- Clamping screw of a busbar and wire terminal; stays captive in the housing.
- Datum: top face of the fixed jaw that the tip presses on, mm.
- Runs in a nut cage with an M5 × 0.8 thread, 3 deep, whose roof travels from 3.25 to 11.45.
- Passes a 5.5 hole in a brass saddle with its top at 13.25. With no busbar, the tip presses on the jaw and the head clears the saddle. With a fork 1.5 to 2 thick there, the head clamps the fork and the tip is off the jaw.
- The fork's slot is 6 wide.
- A housing collar with a 7.7 bore, underside at 17.65, must retain the head but pass the driver.
- Shaft round the head: 12.2 across.
- Tightened to 3.5 N·m with a size 2 cross driver.
- 300,000 a year, −40 to +70 °C.

Length comes first. With 14 mm under the head, the tip rests on the jaw while the head clears the saddle by 0.75 mm. A 1.5 mm fork then lifts the tip by the same amount.

The head has little room. Between a 2 mm fork, at 15.25 mm, and the collar, at 17.65 mm, there is 2.4 mm. I make it 2.3 mm high. Its diameter of 9.5 mm holds under the 7.7 mm collar and bears well beside the 6 mm slot. The cross recess is 1.8 mm deep.

At 3.5 N·m the clamp force is about 3.5 kN. With torsion, the 4.02 mm core sees about 550 MPa. Class 10.9, with 900 MPa of yield, leaves a fair margin.

So the blank is headed in two blows from 23MnB4, the thread is rolled, and the screw is hardened and zinc-plated. Small chamfers break the edges of head and tip.

CAD program (OpenSCAD, mm):

```openscad
// Terminal screw. M5 with a low head, for a cross driver of size 2.
// Z = 0 is the head's underside, 14 above the brief's datum when the tip stands on the jaw.

$fn = 96;

THREAD = 5;
SCREW_L = 14;
SCREW_HEAD = [9.5, 2.3];
SCREW_EDGE = 0.3;
RECESS = [4.8, 1, 1.8];  // length and width of the wings, depth

eps = 0.01;

head_d = SCREW_HEAD[0];
head_h = SCREW_HEAD[1];

module cross() {
    square([RECESS[0], RECESS[1]], center = true);
    square([RECESS[1], RECESS[0]], center = true);
}

// Head and shank in one turned profile, with both end rims chamfered
module blank() {
    rotate_extrude()
        polygon([
            [0, -SCREW_L],
            [THREAD / 2 - SCREW_EDGE, -SCREW_L],
            [THREAD / 2, -SCREW_L + SCREW_EDGE],
            [THREAD / 2, 0],
            [head_d / 2, 0],
            [head_d / 2, head_h - SCREW_EDGE],
            [head_d / 2 - SCREW_EDGE, head_h],
            [0, head_h]
        ]);
}

difference() {
    blank();
    translate([0, 0, head_h - RECESS[2]])
        linear_extrude(height = RECESS[2] + eps)
            cross();
}
```
